If the vertical shaft of an assembly robot runs away downward, a collar near its top must land softly. The shaft is 25 mm across and passes through the middle, turning and sliding. Under the collar is a rubber disc, 46 mm outside and 26 mm inside, 6 mm thick. It comes down on this part, which sits in a round seat 48 mm across and 3 mm deep in a fixed cap; above the seat it has a space 56 mm across to bulge in, and its height is free.

The overrun at 1,134 mm/s carries an estimated 33 J, and the force should stay below 10 kN. Normal work ends 86 mm before contact, so the part sees only crashes. It must stay in its seat at all times. 400 a year are needed.

To stop 33 J under 10 kN takes some travel: with a force that rises evenly, 8 mm at 8.5 kN gives 0.5 x 8,500 x 0.008 = 34 J. I count on this part and the rubber disc together for those 8 mm, which a drop test must confirm.

Polyurethane of 90 Shore A bears such pressure in a small ring. The disc covers it from 30 to 46 mm, 955 mm², so 8.5 kN makes 8.9 MPa.

The ring is 18 mm high, of which 15 mm stand above the seat. The outside is 47.8 mm, an easy fit for gluing into 48. The 30 mm bore leaves 2.5 mm round the shaft, so the material can bulge inward before it rubs. The shape is a plain tube with 0.5 mm chamfers outside, turned from tube stock, with no mould to pay for.

The part in OpenSCAD (millimetres):

```openscad
// Landing buffer.

$fn = 96;

LEAD_IN = 0.5;
EASY = 0.2;
LANDING_D = 48;
LANDING_BORE = 30;
LANDING_H = 18;

// Outline of a diameter with both edges chamfered.
function rim(d, z0, z1, edge = LEAD_IN) = [
    [d / 2 - edge, z0],
    [d / 2, z0 + edge],
    [d / 2, z1 - edge],
    [d / 2 - edge, z1]
];

rotate_extrude()
    polygon(concat(
        rim(LANDING_D - EASY, 0, LANDING_H),
        [[LANDING_BORE / 2, LANDING_H], [LANDING_BORE / 2, 0]]
    ));
```
